Each drive wheel of an indoor cleaning robot needs a tread that grips wet, smooth floors.
- Hub: an aluminium drum with a plain seat, 118 mm in diameter and 44 mm wide. One end faces the robot's frame, the other faces outward.
- The axle's middle must run 70 mm above the floor.
- Fixed parts stand 1 mm inboard of the seat's inner end.
- Load: up to 300 N on the wheel, with 9 N m of peak torque in either direction.
- The robot turns on the spot, so the tread scrubs sideways. It also meets carpet edges and floor joints.
- Water and mild detergent, room temperature.
- 1,200 a year.

Grip on a wet floor decides the material: natural rubber, softer and less slippery than a cast polyurethane tread. It is pressed in a shut mould that parts at the middle of the width, so a plain ring comes out without slides.

An axle height of 70 mm sets the outside of the fitted tyre at 140 mm and leaves 11 mm of rubber over the hub. The tread stays smooth, to put as much rubber as possible on a flat floor.

The edges are rounded by 5 mm on the inner side and 8 mm on the outer, so the tyre rides up on a joint or a carpet's edge and doesn't catch when the robot turns. Once fitted, the ring ends flush with the hub's seat, which keeps the 1 mm to the fixed parts inboard.

The ring is moulded smaller than the hub, then stretched over it and glued. In pressed rubber a bore of this size scatters by about 0.7 mm either way, so with a bore of the seat's own 118 mm many rings would sit loose, by up to 0.35 mm all round, with gaps in the bond. The bore is therefore 116.5 mm: even the widest, at 117.2 mm, grips the seat. The ring is drawn as it leaves the mould, 138.6 mm outside and 44.2 mm wide. Stretched over the hub by 1.3%, it comes to 140 mm by 44 mm. The bond has little to do: 9 N m at 59 mm radius is 153 N, spread over 16,300 mm².

The model, in CadQuery:

```python
"""Tyre."""

import cadquery as cq

# The ring as moulded; stretched over the hub's 118 mm seat, it comes to 140 by 44
TYRE_D = 138.6
TYRE_W = 44.2
BORE_D = 116.5

tyre = (
    cq.Workplane("XY")
    .circle(TYRE_D / 2)
    .extrude(TYRE_W)
    .edges("<Z")
    .fillet(5)
    .edges(">Z")
    .fillet(8)
    .faces(">Z")
    .workplane()
    .hole(BORE_D)
)

result = tyre
```
